Please design the cover for the open field inside the right-hand track of a pool robot, to keep hands and branches out. 20,000 a year.

Positions count rearward and up from the front axle; depth counts outward from the chassis's posts. There are three posts, 10 mm across, at (102, -33), (102, 13) and (216, -27), with 4.2 mm screws coming through them from inside and reaching 18 mm beyond.

Wheel flanges turn at each end: radius 67.9 round the front axle, and 33.9 round the rear axle at (306, -34). The track's band runs tangent to circles of 71.2 and 37.2 round the same axles and spans the depths up to 35. Its inner teeth reach in to 63.7 and 29.7, but end at depth 30.5. Keep gaps to moving parts between 4 and 8 mm in the panel's plane. The wheel covers stand out to 41, so the panel only takes a hand's push of 20 N. Sun and chlorine.

The outline follows its neighbours: hollow ends of 73 and 39 mm radius leave 5.1 mm to the wheel flanges, and the long edges stay 6 mm inside the band. The face lies at depth 34.5, just inside the band's edge. With a wall of 2.4 mm its back is at 32.1, so the edge passes over the track's teeth with 1.6 mm to spare.

A flat plate of this length would drum and warp. The middle is therefore dished by 5 mm, with sloping sides that also clear the teeth. Three posts reach back to the chassis, tied into a triangle by 1.7 mm ribs. Their pilots take the screws from inside, so the face stays plain.

ASA stands sun and chlorine. The panel is injection moulded with its face in one mould half and posts, ribs and pilots all drawn from the other, so no slides are needed.

CAD program (build123d, mm):

```python
"""Right panel: the left one mirrored, so that x runs forward from the front axle, y up and z outward; z = 0 is its face, at depth 34.5."""

import math
from build123d import *

DRAFT = 0.6
LARGE_PILOT = 3.4
LARGE_BOSS = 8.4
FRONT_R, REAR_R, WHEELBASE = 75, 41, 306
SPAN = math.hypot(WHEELBASE, FRONT_R - REAR_R)
SLANT = math.degrees(math.atan2(FRONT_R - REAR_R, WHEELBASE))
PANEL_POSTS, PANEL_JOINT_X, PANEL_X = ((102, 42), (102, 88), (216, 48)), 160, 194.5


def tan(degrees):
    return math.tan(math.radians(degrees))


def polar(r, degrees, centre=(0, 0)):
    return centre[0] + r * math.cos(math.radians(degrees)), centre[1] + r * math.sin(math.radians(degrees))


def post(x, y, root, tip, d, draft=DRAFT):
    """A drafted round boss or core along z, d across at its tip."""
    h = abs(tip - root)
    return Solid.make_cone(d / 2 + h * tan(draft), d / 2, h, Plane((x, y, root), z_dir=(0, 0, tip - root)))


def pilot(x, y, mouth, floor, d):
    """A cored hole for a screw, d across at its mouth."""
    return post(x, y, mouth, floor, d - 2 * abs(floor - mouth) * tan(DRAFT))


def rib(a, b, root, tip, t, draft=DRAFT):
    """A drafted rib along z between two points of the plan, t thick at its root."""
    way = Vector(b[0] - a[0], b[1] - a[1], 0)
    plane = Plane(((a[0] + b[0]) / 2, (a[1] + b[1]) / 2, root), x_dir=way, z_dir=(0, 0, tip - root))
    return Solid.extrude_taper(Face.make_rect(way.length, t, plane), Vector(0, 0, tip - root), draft)


def track_outline(by):
    """The line that lies by inside a belt round circles of FRONT_R and REAR_R, with x along the line of centres; the track's band begins 3.8 inside that belt."""
    big, small, a = FRONT_R - by, REAR_R - by, 90 - SLANT
    with BuildSketch() as outline:
        with BuildLine():
            ThreePointArc(polar(big, a), (-big, 0), polar(big, -a))
            Line(polar(big, -a), polar(small, -a, (SPAN, 0)))
            ThreePointArc(polar(small, -a, (SPAN, 0)), (SPAN + small, 0), polar(small, a, (SPAN, 0)))
            Line(polar(small, a, (SPAN, 0)), polar(big, a))
        make_face()
    return outline.face()


def panel_outline(edge, front, rear, corner):
    """The field between the runs of the track, edge inside the same belt, with hollow ends given as (place, radius) on the line of centres."""
    with BuildSketch() as outline:
        add(track_outline(edge))
        with Locations((SPAN / 2, 0)):
            Rectangle(SPAN - 10, 200, mode=Mode.INTERSECT)
        for place, radius, way in ((*front, -1), (SPAN - rear[0], rear[1], 1)):
            with Locations((place + way * radius, 0)):
                Circle(radius, mode=Mode.SUBTRACT)
        fillet([v for v in outline.vertices() if abs(v.Y) > 1], corner)
    return Rot(0, 0, -SLANT) * outline.face()


def make_left_panel():
    """Its x runs rearward from the front axle, its z outward; z = 0 is its face."""
    deep, t = 5, 2.4
    sink = lambda by: loft([Pos(0, 0, 0.01 - by) * panel_outline(13.5 - by / 3, (77 - by / 3, 330), (45 - by / 3, 160), 12), Pos(0, 0, -deep - by) * panel_outline(21 - by / 3, (87 - by / 3, 330), (54 - by / 3, 160), 9)])
    bowl, under_bowl = sink(0), sink(t)
    with BuildPart() as panel:
        extrude(panel_outline(9.8, (73, 73), (39, 39), 2.5), amount=-t)
        add(under_bowl)
        add(bowl, mode=Mode.SUBTRACT)
        posts, joint = [(y, z - FRONT_R) for y, z in PANEL_POSTS], PANEL_JOINT_X - PANEL_X
        add([post(x, y, -deep - 1, joint, LARGE_BOSS) for x, y in posts])
        add([rib(a, b, -deep - 1, -deep - 12, 1.7) for a, b in zip(posts, posts[1:] + posts[:1])])
        add([pilot(x, y, joint, -deep - t, LARGE_PILOT) for x, y in posts], mode=Mode.SUBTRACT)
    return panel.part


result = mirror(make_left_panel(), Plane.YZ)
```
